- Keeps splashed sample and broken tubes away from the slot in a chamber wall through which a shaking arm comes. It rides on the arm.
- All distances forward from the arm's vertical pivot, in mm.
- Wall fittings: front face at 37.8; slot 52 wide and 28 high, centred on the arm at rest.
- Chamber wall round these fittings: face at 41.6; its opening ends 21 above the arm's middle.
- Arm: 24 high; a waist 22 wide in front of the wall, 36 wide from 56 up to a shoulder at 64, then a 32 x 24 neck up to 80.
- At 80 a clamp, 103 wide, is bolted on. A 1 mm rubber gasket in front of the shield is squeezed to 0.8. These two faces are all that holds it.
- Motion: ±5.5° at 30 Hz. It must never touch the wall, and must cover the slot at both ends of the swing.
- Wiped with disinfectant; light weight matters.
- 1,600 a year.

Trapped between the arm's shoulder and the gasket, the shield needs no screws: a sleeve on the neck, 15.2 long, carries a hollow cap that opens toward the wall. ABS, moulded, suits 1,600 a year, and 2 mm walls keep it light.

The cap is 62 wide and 36 high, and its rear edge lies 44 from the pivot. Swung by 5.5 degrees, its trailing edge still reaches 26.6 to the side, just past the slot's 26. The leading corner comes to 40.8, which leaves 3 mm to the wall fittings. There it just dips into the chamber wall's opening, and the cap's top stays 3 below the opening's upper edge. Above and below, it overlaps the slot by 4.

The front is curved at R70 and so stays 10 behind the clamp. The sleeve's bore is 32.9 x 24.9, an easy slide onto the neck, and the squeezed gasket takes up the rattle lengthwise. The cap has 1 degree of draft and the sleeve 0.6, so both leave the mould.

CAD program (CadQuery, mm):

```python
"""Arm shield."""

import cadquery as cq

DRAFT = 0.6
EDGE_R = 3
REACH = 132
ARM_H = 24
ARM_NECK_W = 32
ARM_NECK_Y = -64
SHIELD_W, SHIELD_H, SHIELD_R, SHIELD_BACK, SHIELD_WALL = 62, 36, 70, -44, 2
SEAL_GAP = 0.8
THROAT = 34
YOKE_BACK_T = 12
YOKE_RIB_T = 6  # the clamp's rear rib, which the gasket lies against
YOKE_REAR = THROAT + YOKE_BACK_T + YOKE_RIB_T
SHIELD_L = REACH - YOKE_REAR + ARM_NECK_Y - SEAL_GAP  # from the arm's shoulder to the gasket


def shield_body(inset, back):
    """The shield's cap, or its room: a drafted block whose front is an arc about the pivot. z runs forward along the arm."""
    outline = (
        cq.Sketch()
        .rect(SHIELD_W - 2 * inset, SHIELD_H - 2 * inset)
        .vertices()
        .fillet(EDGE_R - inset)
    )
    front = cq.Workplane("XZ").circle(SHIELD_R - inset).extrude(SHIELD_W / 2, both=True)
    return (
        cq.Workplane("XY", origin=(0, 0, back))
        .placeSketch(outline)
        .extrude(SHIELD_R - back + 1, taper=1)
        .intersect(front)
    )


def shield_bore():
    # runs out past the sleeve's end
    return (
        cq.Workplane("XY", origin=(0, 0, -ARM_NECK_Y - 1))
        .rect(ARM_NECK_W + 0.9, ARM_H + 0.9)
        .extrude(SHIELD_L + 2, taper=DRAFT)
    )


sleeve = (
    cq.Sketch()
    .rect(ARM_NECK_W + 2 * SHIELD_WALL + 0.6, ARM_H + 2 * SHIELD_WALL + 0.6)
    .vertices()
    .fillet(SHIELD_WALL)
)
sleeve_plane = cq.Workplane("XY", origin=(0, 0, -ARM_NECK_Y + 3))

shield = (
    shield_body(0, -SHIELD_BACK)
    .cut(shield_body(SHIELD_WALL, -SHIELD_BACK))
    .union(sleeve_plane.placeSketch(sleeve).extrude(SHIELD_L - 3, taper=DRAFT))
    .union(sleeve_plane.placeSketch(sleeve).extrude(-3, taper=DRAFT))
    .cut(shield_bore())
)

result = shield
```
